The doors and latches of a plastic cabinet turn on one common pin, 12 to a cabinet and 36,000 a year.

- It is held in two ears of the door, both bored 4.1 mm. From the outer face of the outer ear to the far face of the inner ear is 13 mm. The inner ear is 2 mm thick, the outer one 3 or 4.5 mm.
- Beyond the outer ear, after a gap of up to 0.5 mm, its end turns in a 4.2 mm hole, 2 to 3 mm deep.
- It goes in by hand from the inner ear's side, and must come out again for repair.
- It carries 8 N across its axis for months.
- The ears are polycarbonate, which cracks if kept under strain.
- Reagent vapour rules out metal.

A press fit would keep the ears strained, so the pin snaps in and then sits free. Moulded PA6 is tough, slides well and bends without cracking.

The solid end is a 4 mm journal that stands out 2.5 mm, with a 0.3 mm lead-in; 8 N on its 12.6 mm² is only 0.6 MPa in shear. The tail is split by a 1.6 mm slot into two prongs, 10 mm long and 1.2 mm thick. Barbs on them catch behind the 2 mm inner ear with 0.1 mm of play, and a 5.4 mm head stops the pin from going too far.

Each barb stands 0.35 mm beyond the bore at its middle, but its corners, 1.3 mm to either side, must move in 0.43 mm to enter the round hole. Bending a prong that far over about 6.5 mm strains it by 1.5 × 1.2 × 0.43 / 6.5² = 1.8%, easy for PA6. Pinching the head draws the barbs in and frees the pin.

The mould parts along the axis, with the slot in the line of draw.

CAD program (CadQuery, mm):

```python
"""Pivot pin. Pushed outward through both ears of the door, until the barbs of its split tail snap behind the inner one; pinched, it draws
out again. The solid end is the journal. The origin is level with the outer ear's face."""

import cadquery as cq

EAR_SPAN = 13
CLIP_T = 2
PIN_D = 4
JOURNAL_L = 2.5
SEAT_D = 4.1
BARB, BARB_L, HEAD_D, HEAD_T, PRONG_L, PRONG_W, SLOT_W = 0.35, 2, 5.4, 1.2, 10, 2.6, 1.6

barb, tail = CLIP_T - EAR_SPAN + 0.1, -EAR_SPAN - HEAD_T

pin = (
    cq.Workplane("XZ")
    .polyline([
        (0, tail),
        (HEAD_D / 2, tail),
        (HEAD_D / 2, -EAR_SPAN),
        (PIN_D / 2, -EAR_SPAN),
        (PIN_D / 2, barb),
        (SEAT_D / 2 + BARB, barb),
        (SEAT_D / 2 + BARB, barb + 0.4),
        (PIN_D / 2, barb + BARB_L),
        (PIN_D / 2, JOURNAL_L),
        (0, JOURNAL_L),
    ])
    .close()
    .revolve(360, (0, 0), (0, 1))
    .faces(">Z")
    .chamfer(0.3)
)

# flats on both sides of the prongs
flats = (
    cq.Workplane("XY", origin=(0, 0, tail))
    .rarray(1, (HEAD_D + 1 + PRONG_W) / 2, 1, 2)
    .rect(HEAD_D + 1, (HEAD_D + 1 - PRONG_W) / 2)
    .extrude(PRONG_L - SLOT_W)
)

# the split between the prongs
split = (
    cq.Workplane("XZ")
    .center(0, tail)
    .slot2D(2 * PRONG_L, SLOT_W, 90)
    .extrude(PIN_D, both=True)
)

result = pin.cut(flats).cut(split)
```
